A paddle wheel in a pool robot is an ASA tube with blades, carried on a short steel axle at each end. This part joins axle and tube. The datum is the tube's end, positive outward, in mm.

- Tube bore: eight-sided, 20 across flats.
- Axle: 6 diameter, from −14 outward. Over its first 13 a flat leaves 4.8 across. A groove 4 in diameter and 0.75 wide starts 4 from its inner end.
- A fixed bearing boss faces the part at +3, and the paddle needs 1 of end float either way.
- Torque: 0.25 N m at a stalled motor, in either direction.
- It must run true, with no rattle, and never let the axle creep out.
- Always splashed with pool water, 0 to 54 °C.
- 40,000 a year.

A hub pushed onto the axle would need clearance, and clearance rattles. I mould the hub round the axle instead: the plastic fills the flat and the groove, so the axle can neither turn nor slide. At 0.25 N m the flat's edge presses with about 250 / (13 x 2.4² / 3) = 10 MPa, which ASA carries.

ASA also matches the tube, so the two can be cemented. The spigot is an octagon 0.12 mm smaller than the bore at the flange and, with its draft, 0.39 mm smaller at its inner end. Dry, it would rock 0.85° either way before its corners met the bore. So the cement must fill the gap all round: it stops the rattle, passes the torque and holds the spigot in. If it ever lets go, the corners still drive.

A solid plug 20 mm across would sink and cool slowly, so I core it out. A 12 mm boss holds the steel, an outer wall of 1.5 to 1.7 mm at the flats and 2.3 to 2.6 mm at the corners meets the tube, and four ribs join them. A 2 mm flange, 27 mm across, stops on the tube's end and leaves the 1 mm float before the bearing boss.

The part in CadQuery (millimetres):

```python
"""Paddle hub."""

import math
import cadquery as cq

RIB = 1.3
PADDLE_HALF = 143
BLADES = 8
PADDLE_BORE = 20
SHAFT_D, AXLE_FLAT = 6, 4.8  # the axle's diameter, and what its flat leaves across in the hub
GROOVE_D = 4
GROOVE_W = 0.75
BOND = 0.06
HUB_X, HUB_DEPTH, HUB_FLANGE_D = PADDLE_HALF + 2, 16, 27  # each paddle floats 1 either way between its bosses
HUB_GROOVE, HUB_FLAT = 4, 13                # lock the axle in the hub that is moulded round it
AXLE_CHAMFER = 0.4


def tan(degrees):
    return math.tan(math.radians(degrees))


def post(d, start, end, draft):
    """A round boss or hole that has the diameter d at start, and narrows toward end."""
    height = abs(end - start)
    way = cq.Vector(0, 0, math.copysign(1, end - start))
    cone = cq.Solid.makeCone(d / 2, d / 2 - tan(draft) * height, height, cq.Vector(0, 0, start), way)
    return cq.Workplane(obj=cone)


def make_ribs(inner, outer, depth, draft=0.55):
    """Four ribs, thickening from their tips to their roots at z = 0."""
    growth = 2 * depth * tan(draft)
    return (
        cq.Workplane("XY")
        .polarArray((inner + outer) / 2, 0, 360, 4)
        .rect(outer - inner + growth, RIB + growth)
        .extrude(-depth, taper=draft)
    )


def polar(radius, degrees):
    return radius * math.cos(math.radians(degrees)), radius * math.sin(math.radians(degrees))


def octagon(across):
    return [polar(across / 2 / math.cos(math.pi / BLADES), 360 / BLADES * (k + 0.5)) for k in range(BLADES)]


def make_axle_end():
    """The axle's end in the hub, with its groove and flat, from z = 0."""
    r, c, length = SHAFT_D / 2, AXLE_CHAMFER, HUB_DEPTH + 2
    shaft = (
        cq.Workplane("XZ")
        .polyline([
            (0, 0), (r - c, 0), (r, c),
            (r, HUB_GROOVE), (GROOVE_D / 2, HUB_GROOVE),
            (GROOVE_D / 2, HUB_GROOVE + GROOVE_W), (r, HUB_GROOVE + GROOVE_W),
            (r, length), (0, length),
        ])
        .close()
        .revolve(360, (0, 0, 0), (0, 1, 0))
    )
    flat = (
        cq.Workplane("XY")
        .box(SHAFT_D, 2 * SHAFT_D, HUB_FLAT, centered=(False, True, False))
        .translate((AXLE_FLAT - r, 0, 0))
    )
    return shaft.cut(flat)


def make_paddle_hub():
    """Moulded round the axle's flat and groove. z = 0 at the paddle's end; the spigot points to -z."""
    flange = HUB_X - PADDLE_HALF
    spigot = (
        cq.Workplane("XY")
        .polyline(octagon(PADDLE_BORE - 2 * BOND))
        .close()
        .extrude(flange - HUB_DEPTH, taper=0.55)
        .faces("<Z")
        .chamfer(0.4)
    )
    return (
        post(HUB_FLANGE_D, 0, flange, 1)
        .union(spigot)
        .cut(post(16.4, 0, -20, -0.55))
        .union(post(2 * SHAFT_D, 0, flange - HUB_DEPTH - 2, 0.6))
        .union(make_ribs(5, 8.8, 10))
        .cut(make_axle_end().translate((0, 0, flange - HUB_DEPTH)))
    )


result = make_paddle_hub()
```
